- Holds a bench vise to the bench and lets its body turn to any angle.
- Datum: swivel axis; heights from the body's sole.
- Body: spigot 101.6 mm across and 3 mm deep; sole 119 mm across.
- A clamp ring, 110 mm across and 15 mm thick, is pulled up from below against the base by two M10 screws 45 mm from the axis. Their tips end 19.5 mm below the sole, and the ring's face lies 5.5 mm below it.
- The body's keel sweeps over the bench bolts, 2.9 mm above the sole at a radius of 65 mm and rising outwards.
- Clamping force is 6.5 kN in all; side loads on the vise reach 300 N.
- Bench: flat top, M10 bolts, a 200 mm circle of room.
- Dry workshop; 4,000 a year.

The ring needs a lip to pull against, so the base is an open ring with an inward flange 5.5 mm thick. The flange is bored to 102 mm, which gives the spigot 0.2 mm a side. The recess below is 111 mm across. With a height of 22 mm, the 15 mm clamp ring can drop 1.5 mm before it meets the bench, enough to free the body.

Grey iron, sand cast, suits this shape: it needs no core, and the faces are milled afterwards. The wall round the recess is about 5 mm.

Three ears carry 12 mm holes at a radius of 74 mm and fit a 178 mm circle. Each has a flat 25 mm pad, 11.5 mm above the bench, for washer and socket. An M10 head on its washer ends about 20 mm up, and the keel passes at 24.9 mm. The ears stand 90, 90 and 180 degrees apart, so one side has none. Paint covers the casting except its working faces.

CAD program (FreeCAD, mm):

```python
"""Base. The origin is on the bench, on the swivel axis; the body's sole is at z = BASE_H."""

from math import acos, atan2, cos, degrees, hypot, radians, sin, tan

import FreeCAD as App
import Part
from FreeCAD import Vector

DRAFT, STOCK = 1, 2
BASE_H, BASE_R0, BASE_R1, RIM_R, RIM_H = 22, 61, 60, 66, 8.5
EAR_AT, EAR_R, EAR_H, EAR_BLEND, RIM_BLEND, EAR_TURN = 74, 14.5, 11.5, 15, 32, 34
EAR_ANGLES = (EAR_TURN, EAR_TURN + 90, EAR_TURN + 180)
PAD_D, EAR_HOLE, EAR_SINK = 25, 12, 15  # for M10 bench bolts
BORE_R, RECESS_R, RECESS_H = 51, 55.5, 16.5


def polar(r, angle, z=0):
    return Vector(r * cos(radians(angle)), r * sin(radians(angle)), z)


def outline(ring_r, ear_r, blend, z):
    """The closed outline of a ring that sweeps out into the three ears, at height z."""
    # where the blend meets the ring and the ear, as angles from the ear's axis
    reach = ring_r + blend
    ring_a = degrees(acos((reach**2 + EAR_AT**2 - (ear_r + blend) ** 2) / (2 * reach * EAR_AT)))
    cx, cy, _ = polar(reach, ring_a)
    share = ear_r / (ear_r + blend)
    tx, ty = EAR_AT + share * (cx - EAR_AT), share * cy
    ear_d, ear_a = hypot(tx, ty), degrees(atan2(ty, tx))

    # the middle of the blend
    dx = (EAR_AT - cx) / (ear_r + blend) - cx / reach
    dy = -cy / (ear_r + blend) - cy / reach
    mx, my = cx + blend * dx / hypot(dx, dy), cy + blend * dy / hypot(dx, dy)
    mid_d, mid_a = hypot(mx, my), degrees(atan2(my, mx))

    first, last = EAR_ANGLES[0], EAR_ANGLES[-1]
    arcs = [
        (polar(ring_r, last + ring_a, z), polar(ring_r, (first + last) / 2 + 180, z), polar(ring_r, first - ring_a, z))
    ]
    for i, a in enumerate(EAR_ANGLES):
        ring_in, ring_out = polar(ring_r, a - ring_a, z), polar(ring_r, a + ring_a, z)
        ear_in, ear_out = polar(ear_d, a - ear_a, z), polar(ear_d, a + ear_a, z)
        arcs += [
            (ring_in, polar(mid_d, a - mid_a, z), ear_in),
            (ear_in, polar(EAR_AT + ear_r, a, z), ear_out),
            (ear_out, polar(mid_d, a + mid_a, z), ring_out),
        ]
        if i < len(EAR_ANGLES) - 1:
            b = EAR_ANGLES[i + 1]
            arcs.append((ring_out, polar(ring_r, (a + b) / 2, z), polar(ring_r, b - ring_a, z)))
    return Part.Wire([Part.Arc(*points).toShape() for points in arcs])


def eared(ring_r, ear_r, blend, top):
    """A round plate of the base that sweeps out into the three ears."""
    inset = top * tan(radians(2 * DRAFT))
    plate = Part.makeLoft(
        [outline(ring_r, ear_r, blend, 0), outline(ring_r - inset, ear_r - inset, blend + inset, top)],
        True,  # solid
        True,  # ruled
    )
    return plate.makeFillet(1, [e for e in plate.Edges if e.CenterOfMass.z > top - 0.01])


def cast_base():
    """The base with machining stock on its top and pads, none underneath, before recess and bore."""
    profile = [(0, 0), (BASE_R0 + 2, 0), (BASE_R0 + 2, RIM_H - 1), (BASE_R0, RIM_H + 2), (BASE_R1, BASE_H + STOCK), (0, BASE_H + STOCK)]
    points = [Vector(r, 0, z) for r, z in profile]
    body = Part.Face(Part.makePolygon(points + points[:1])).revolve(Vector(0, 0, 0), Vector(0, 0, 1), 360)
    body.rotate(Vector(0, 0, 0), Vector(0, 0, 1), EAR_TURN)  # puts the seam behind an ear
    parts = [
        eared(RIM_R, EAR_R + 0.5, RIM_BLEND, RIM_H),
        eared(BASE_R0 - 0.2, EAR_R, EAR_BLEND, EAR_H - 1),
    ]
    for a in EAR_ANGLES:
        parts.append(Part.makeCone(PAD_D / 2, PAD_D / 2 - 0.3, EAR_H - RIM_H + STOCK, polar(EAR_AT, a, RIM_H)))
    return body.multiFuse(parts).removeSplitter()


result = cast_base().common(Part.makeCylinder(2 * RIM_R, BASE_H))
result = result.cut(Part.makeCylinder(RECESS_R, RECESS_H))
result = result.cut(Part.makeCylinder(BORE_R, BASE_H))
for a in EAR_ANGLES:
    result = result.cut(Part.makeCylinder(PAD_D / 2, BASE_H, polar(EAR_AT, a, EAR_H)))
    result = result.cut(Part.makeCylinder(EAR_HOLE / 2, EAR_H, polar(EAR_AT, a)))
    result = result.cut(Part.makeCone(0, EAR_SINK / 2, EAR_SINK / 2, polar(EAR_AT, a, EAR_H - EAR_SINK / 2)))
result = result.removeSplitter()
Part.show(result)
```
